- Closes the rear of a 28 mm square stepper and holds its rear bearing. All heights run outward from the stator's end face.
- Stator bore 16.12 mm, honed. The rotor has 0.06 mm of air gap and ends 1.9 mm inside the face.
- Bearing 13 mm outside, from 0.5 to 4.5 mm, free to slide lengthwise. Behind it sits a wave washer, 12.7 mm outside and 10.3 mm inside, pressed to 0.8 mm, pushing with 6 N.
- Winding and circuit board fill an octagon 24.5 mm across flats, round an opening 17.8 mm in diameter; leads reach 4.8 mm high.
- A rubber lead grommet sits in the middle of one side: 9.4 mm wide at 12.7 mm from the axis, 8 mm wide at 14 mm, from the stator face to 5.3 mm high.
- Four M2.5 x 25 tie screws on a 23 mm square, heads 4.5 x 1.7 mm, must enter the front cap's threads, which start 17 mm beyond the stator face. No head may stand out of the rear.
- Annual need: 5,000, plus other motors of the range.

The chamber, corner notches and grommet opening all come straight from the die, so this is an A380 casting. Only the stator side is turned, and the tie holes are drilled.

As the air gap is 0.06 mm, one chucking cuts the seat, a 16.10 mm register that enters the bore by 1.3 mm, and the 13.02 mm bearing pocket. The 0.02 mm of play lets the outer ring slide under the washer. The pocket is 5.3 mm deep: 4.5 mm to the bearing's back and 0.8 mm for the washer. A 1.2 mm floor brings the cap to 6.5 mm. The floor has an 8 mm hole in its middle, smaller than the washer's bore.

The corners are cut back 1.8 mm, so the 1.7 mm heads stay just below the rear face. The screws then reach 25 - 4.7 - 17 = 3.3 mm into the front threads.

The grommet's notch narrows outward from 9.4 to 8 mm and is open toward the stator, so the cap drops over the grommet and shuts it in.

CAD program (CadQuery, mm):

```python
"""Motor rear cap."""

from math import cos, radians, tan
import cadquery as cq

LEAD_IN = 0.3  # chamfer of seats and spigots
REAR_BEARING = (5, 13, 4)  # 695ZZ
SEAT_PLAY = 0.02  # on the diameter, so that the rear outer ring can slide
REAR_SEAT_D = REAR_BEARING[1] + SEAT_PLAY
MOTOR_W = 28
MOTOR_R = 3
MOTOR_HOLE_SQUARE = 23
CAP_L, REAR_HOLE_D = 6.5, 8
CORNER_NOTCH_D, CORNER_NOTCH_DEPTH, CAP_EDGE_R = 5.6, 1.8, 0.5
TIE_HOLE_D = 2.8
CAP_ROOM = 12.7
CAP_FLOOR = 1.2
CAP_FILLET = 0.8
REGISTER_H, REGISTER_PLAY = 1.3, 0.02  # the bearing boss centres in the stator's honed bore
CAST_STOCK, DRAFT_OUT, DRAFT_IN = 0.3, 3, 4
ROTOR_D = 16
AIR_GAP = 0.06
POLES = 8
REAR_POCKET = CAP_L - CAP_FLOOR
STATOR_BORE = ROTOR_D + 2 * AIR_GAP
REGISTER_D = STATOR_BORE - REGISTER_PLAY
POLE_ANGLE = 360 / POLES
GROMMET_W, GROMMET_FLARE = 8, 0.7
MOTOR_HOLES = [(x * MOTOR_HOLE_SQUARE / 2, y * MOTOR_HOLE_SQUARE / 2) for x, y in ((1, 1), (-1, 1), (-1, -1), (1, -1))]


def turned(outline):
    """A solid of revolution about z, from (radius, z) corners."""
    return cq.Workplane("XZ").polyline(outline).close().revolve(360, (0, 0, 0), (0, 1, 0))


def octagon(apothem):
    """An octagon with a flat across each pole."""
    return cq.Sketch().regularPolygon(apothem / cos(radians(POLE_ANGLE / 2)), POLES, POLE_ANGLE / 2)


def cap_outside(length):
    plan = cq.Sketch().rect(MOTOR_W, MOTOR_W).vertices().fillet(MOTOR_R)
    return (
        cq.Workplane("XY", origin=(0, 0, -CAST_STOCK))
        .placeSketch(plan)
        .extrude(length + CAST_STOCK, taper=DRAFT_OUT)
    )


def cap_casting(length, floor_z, pocket_z, bearing):
    """The shell of a cap as die-cast, with stock on the seat, the register and the bearing pocket."""
    boss_end, slope = -REGISTER_H - CAST_STOCK, tan(radians(DRAFT_IN))
    boss_r, pocket_r = STATOR_BORE / 2 + CAST_STOCK - 0.05, bearing[1] / 2 - CAST_STOCK + 0.05
    room = (
        cq.Workplane("XY", origin=(0, 0, -CAST_STOCK))
        .placeSketch(octagon(CAP_ROOM).vertices().fillet(2 * CAP_FILLET))
        .extrude(floor_z + CAST_STOCK, taper=DRAFT_IN)
    )
    boss = turned([(0, boss_end), (boss_r, boss_end), (boss_r + (floor_z - boss_end) * slope, floor_z), (0, floor_z)])
    pocket = turned([(0, boss_end), (pocket_r, boss_end), (pocket_r - (pocket_z - boss_end) * slope, pocket_z - CAST_STOCK),
                     (0, pocket_z - CAST_STOCK)])
    return (
        cap_outside(length)
        .cut(room)
        .union(boss)
        .edges().filter(lambda e: abs(e.Center().z - floor_z) < 0.01)
        .fillet(CAP_FILLET)
        .cut(pocket)
    )


def cored_shaft_hole(d, start, end):
    return turned([(0, start), (d / 2, start), (d / 2 + (end - start) * tan(radians(DRAFT_IN)), end), (0, end)])


def cap_seat_cut(pocket_d, pocket_z):
    """What the lathe takes from the stator's side, in one chucking: seat, register and the bearing's pocket."""
    register_r, pocket_r, clear = REGISTER_D / 2, pocket_d / 2, -2 * REGISTER_H
    return turned([(0, clear), (MOTOR_W, clear), (MOTOR_W, 0), (register_r, 0), (register_r, LEAD_IN - REGISTER_H),
                   (register_r - LEAD_IN, -REGISTER_H), (pocket_r + LEAD_IN, -REGISTER_H), (pocket_r, LEAD_IN - REGISTER_H),
                   (pocket_r, pocket_z), (0, pocket_z)])


def grommet_notch():
    """A dovetail in the cap's wall, so that a pull on the leads wedges it."""
    half = GROMMET_W / 2
    flared = half + GROMMET_FLARE
    height = REAR_POCKET + CAST_STOCK
    return (
        cq.Workplane("XY", origin=(0, 0, -CAST_STOCK))
        .polyline([(-flared, CAP_ROOM - 2), (flared, CAP_ROOM - 2), (flared, CAP_ROOM), (half, MOTOR_W / 2),
                   (-half, MOTOR_W / 2), (-flared, CAP_ROOM)])
        .close()
        .offset2D(height * tan(radians(DRAFT_OUT)), "intersection")  # widest at the open end
        .extrude(height, taper=DRAFT_OUT)
    )


def rear_cap_casting():
    # corners cut back for the heads of the tie screws
    pitch = MOTOR_HOLE_SQUARE + CORNER_NOTCH_D
    corners = (
        cq.Sketch()
        .rarray(pitch, pitch, 2, 2)
        .rect(2 * CORNER_NOTCH_D, 2 * CORNER_NOTCH_D)
        .reset()
        .vertices()
        .fillet(CORNER_NOTCH_D / 2)
    )
    return (
        cap_casting(CAP_L, REAR_POCKET, REAR_POCKET, REAR_BEARING)
        .copyWorkplane(cq.Workplane("XY", origin=(0, 0, CAP_L)))
        .placeSketch(corners)
        .cutBlind(-CORNER_NOTCH_DEPTH, taper=DRAFT_IN)
        .faces(">Z").edges()
        .fillet(CAP_EDGE_R)
        .cut(grommet_notch())
        .cut(cored_shaft_hole(REAR_HOLE_D, REAR_POCKET - CAST_STOCK, CAP_L))
    )


result = (
    rear_cap_casting()
    .cut(cap_seat_cut(REAR_SEAT_D, REAR_POCKET))
    .copyWorkplane(cq.Workplane("XY", origin=(0, 0, CAP_L)))
    .pushPoints(MOTOR_HOLES)
    .hole(TIE_HOLE_D)
)
```
